A vacuum header, a 50 mm square tube of 304L with a 3 mm wall and 730 mm long, is to be held beside an electrical box by two small mounts, 120 of them a year. The header's flat side stands 10 mm from the box's 1.5 mm sheet wall, which has a 4.5 mm hole at each mount, 420 mm apart, for an M4 x 8 screw put in from inside the box. The header weighs 564 mm² x 730 mm x 7.9 g/cm³ = 3.3 kg, or 32 N, with its middle 295 mm from one mount, so the other carries 32 x 295 / 420 = 22 N, and the header's wall must stay unpierced because it holds vacuum.

The screw needs a thread, but the header cannot give one: a tapped hole through its 3 mm wall would leak. The thread therefore sits in a separate round pad that is welded on from outside.

The pad is 10 mm long, which fills the space between header and box exactly, so tightening the screw does not pull the sheet wall out of shape. An M4 hole runs right through the pad and ends at the header's unbroken wall. Of the 8 mm screw, 1.5 mm lies in the sheet and 6.5 mm in the thread, so its tip stops 3.5 mm short of the vacuum wall.

The diameter is 25 mm. This gives a broad face against the thin sheet and room for a weld all round, and it is half the header's width, so the weld stays away from the tube's rounded corners. 304L matches the header for welding. Each pad is a slice of bar, faced, drilled and tapped on the lathe.

CAD program (OpenSCAD, mm):

```openscad
// Header pad.

$fn = 96;

FRAME_BACK = 1430;
TUBE = 50;
POWER_DEPTH = 160;
DRIVER_Y = FRAME_BACK - POWER_DEPTH;
HEADER_Y = 1235;
eps = 0.01;

module sleeve(outside, inside, length) {
    difference() {
        cylinder(d = outside, h = length);
        translate([0, 0, -eps])
            cylinder(d = inside, h = length + 2 * eps);
    }
}

sleeve(25, 4, DRIVER_Y - HEADER_Y - TUBE / 2);
```
